Design the pinion that turns the drive axle of a small robot cleaner. Take the point where the axle crosses the upright drive shaft as datum, and measure along the axle.

The mating bevel gear is acetal: 24 teeth, module 0.7, 20° pressure angle, axes at 90°, teeth over the outer 34% of the pitch cone. It turns at 65 rpm and the axle should make about 111. The axle is 2 mm steel, knurled from 1 to 8.9 mm. At stall it must pass 37 mN·m.

Room is short. The head of the upright shaft, 5 mm across, ends 2.8 mm above the axle's centreline. The carrier's wall has its inner face at 10.0 mm, and the pinion must not rub on it; the wheels locate the axle. Greased, indoors, 200,000 a year.

The speeds ask for 111/65 = 1.71, which 24 to 14 teeth gives. At mid-face the pitch radius is about 4.1 mm, so stall puts 37 / 4.1 = 9 N on the teeth. Moulded PA6 carries that and runs well against acetal.

The teeth run from 5.3 to 8.9 mm and end in a flat back, where the mould parts. All of them lie in one half of the tool, so they stay true to each other.

The press fit has to pass the torque, so the hub runs on past the teeth to the datum, and the 1.94 mm bore uses the whole knurl. At 4 mm across its inner end, the hub passes 0.8 mm under the shaft's head.

Behind the teeth a short collar ends at 9.3 mm. That leaves 0.7 mm to the carrier's wall, enough for the vestige of the pin gate on its face.

CAD program (CadQuery, mm):

```python
"""Axle pinion."""

import math
import cadquery as cq

DRAFT = 1
THIN = 1.2
GRIP = 0.06
LEAD_IN = 0.3
GATE_ROOM = 0.7  # over the end of a gear's hub that carries the gate's vestige
AXLE_D = 2
BEVEL_M, BEVEL_TEETH, PINION_TEETH, BEVEL_FACE = 0.7, 24, 14, 0.34  # face: share of the cone's length
PINION_BACK = 8.9
CARRIER_W = 22.4
BACKLASH = 0.05


def lean(high, angle=DRAFT):
    return abs(high) * math.tan(math.radians(angle))


def polar(r, angle):
    return r * math.cos(math.radians(angle)), r * math.sin(math.radians(angle))


def turned(*profile):
    """A solid of revolution about z, from its (radius, z) points."""
    return cq.Workplane("XZ").polyline(profile).close().revolve(360, (0, 0), (0, 1))


def tooth_outline(module, teeth, shift=0, cone=0, height=1):
    """20 degree involute teeth, the first on +x. For a bevel gear of that cone angle: its section at height from the apex."""
    cos, sin, pressure = math.cos(math.radians(cone)), math.sin(math.radians(cone)), math.radians(20)
    pitch = module * teeth / 2 / cos
    base, root, tip = pitch * math.cos(pressure), pitch - (1.25 - shift) * module, pitch + (1 + shift) * module

    def flank(r, tooth, side):
        roll = math.acos(min(base / r, 1))
        half = (module * (math.pi / 2 + 2 * shift * math.tan(pressure)) - BACKLASH * (2 if cone else 1)) / 2 / pitch
        half += math.tan(pressure) - pressure - math.tan(roll) + roll
        reach = height / (pitch * cos * cos / sin - (r - pitch) * sin) if cone else 1
        return polar(r * cos * reach, 360 * tooth / teeth + side * math.degrees(half) / cos)

    start = max(base, root)
    middle = (start + tip) / 2
    outline = cq.Workplane("XY").moveTo(*flank(start, 0, -1))
    for k in range(teeth):
        outline = (
            outline.threePointArc(flank(middle, k, -1), flank(tip, k, -1))
            .lineTo(*flank(tip, k, 1))
            .threePointArc(flank(middle, k, 1), flank(start, k, 1))
        )
        gap = [flank(root, k, 1), flank(root, k + 1, -1), flank(start, k + 1, -1)]
        for point in gap if root < base else gap[1:2]:
            outline = outline.lineTo(*point)
    return outline.close().val()


def bevel_teeth(teeth, mate, back):
    """Straight bevel teeth that run toward the origin, from their toe to the flat back."""
    cone = math.degrees(math.atan2(teeth, mate))
    toe = (1 - BEVEL_FACE) * BEVEL_M * (mate / 2 - math.sin(math.radians(cone)))
    sections = [tooth_outline(BEVEL_M, teeth, 0, cone, h).moved(cq.Location((0, 0, h))) for h in (toe, back)]
    blank = cq.Workplane("XY").circle((BEVEL_M * (teeth + 2 * math.cos(math.radians(cone))) - 0.1) / 2).extrude(back + 1)
    return cq.Workplane(obj=cq.Solid.makeLoft(sections, True)).intersect(blank)


def make_axle_pinion():
    end = CARRIER_W / 2 - THIN - GATE_ROOM  # the wheels' hubs take the axle's thrust
    tip_r, hub_r, bore_r = (AXLE_D + 2) / 2, (AXLE_D + 2.4) / 2, (AXLE_D - GRIP) / 2
    hub = turned(
        (0, 0),
        (tip_r, 0),
        (tip_r + lean(PINION_BACK), PINION_BACK),
        (hub_r, PINION_BACK),
        (hub_r, end),
        (0, end),
    )
    # A straight hole with a lead-in at its mouth.
    bore = turned((0, 0), (bore_r, 0), (bore_r, end - LEAD_IN), (bore_r + LEAD_IN, end), (0, end))
    return bevel_teeth(PINION_TEETH, BEVEL_TEETH, PINION_BACK).union(hub).cut(bore)


result = make_axle_pinion()
```
